A toothed belt's end lies in a grooved plate, and this part shuts it in from above. Datum: middle of the belt's held length, on the grooved plate's top face; x along the belt, mm.

- Held belt: 40 long, 25 wide, its back standing 1.5 above the grooved plate
- Grooved plate: 37.5 wide; M3 threads at x ±10, y ±14.25; 3 mm pins at x 0, y ±14.25, passing up through this part
- A flat table face rests on top at z 4 once the machine is assembled. Two screws, at (10, 14.25) and (-10, -14.25), shut the clamp before that, and 6.5 mm holes in the table clear their heads; the other two come down through the table, which also has holes for the pins
- The belt's teeth lift it with up to 730 N
- The belt must be held firmly, but never crushed by overtightened screws
- A second clamp follows directly at the next 40 mm
- 1,000 a year

Overtightening is ruled out by letting metal meet metal. A channel 26 mm wide and 1.3 mm deep takes the belt's 1.5 mm back, so the belt is squeezed by 0.2 mm and no more. The rims on both sides then bear on the grooved plate.

The outline is a plain 40 × 37.5 mm rectangle, 4 mm thick to fill the space under the table. It is sawn from 6061-T6 flat bar; only the channel and holes are machined. Over the channel 2.7 mm remains. If the table gave no support, 730 N over the belt's 25 mm, between screw rows 28.5 mm apart, would bend it with 2.9 N m, about 60 MPa.

Six like holes of 3.4 mm pass both the screws and the pins. Their pattern is symmetric, so the plate fits either way round and at either belt end.

The model, in CadQuery:

```python
"""Plain clamp plate. Origin: the middle of its flat back."""

import cadquery as cq

M3 = 3
M4 = 4
M5 = 5
CLEAR = {M3: 3.4, M4: 4.5, M5: 5.5}
BELT_PITCH = 5
BELT_W = 25
BELT_BACK = 1.5
CLAMP_TEETH = 8  # at each end; belt makers ask for 7
CLAMP_L = CLAMP_TEETH * BELT_PITCH
BACKING_T = 4
BELT_WAY, SQUEEZE = 26, 0.2  # the plain plate's channel; the plates meet on both sides of it
CLAMP_DOWEL_D = 3
BELT_PLAY = 0.25  # the dowels guide the belt's edges, and locate the closed clamp in the table
CLAMP_HOLE_X, CLAMP_HOLE_Y = 10, (BELT_W + CLAMP_DOWEL_D) / 2 + BELT_PLAY  # a row of M3 screws and dowels on each side of the belt
CLAMP_MARGIN = 1.5 * M3  # from each row to the plates' edge
CLAMP_W = 2 * (CLAMP_HOLE_Y + CLAMP_MARGIN)  # the same as the grooved plate's
UP = (True, True, False)
PLAIN_HOLES = [(k * CLAMP_HOLE_X, side * CLAMP_HOLE_Y) for side in (-1, 1) for k in (-1, 0, 1)]

bottom = cq.Workplane("XY", origin=(0, 0, -BACKING_T))

plate = (
    bottom.box(CLAMP_L, CLAMP_W, BACKING_T, centered=UP)
    .cut(bottom.box(CLAMP_L, BELT_WAY, BELT_BACK - SQUEEZE, centered=UP))
    .faces(">Z")
    .workplane(origin=(0, 0, 0))
    .pushPoints(PLAIN_HOLES)
    .hole(CLEAR[M3])
)

result = plate
```
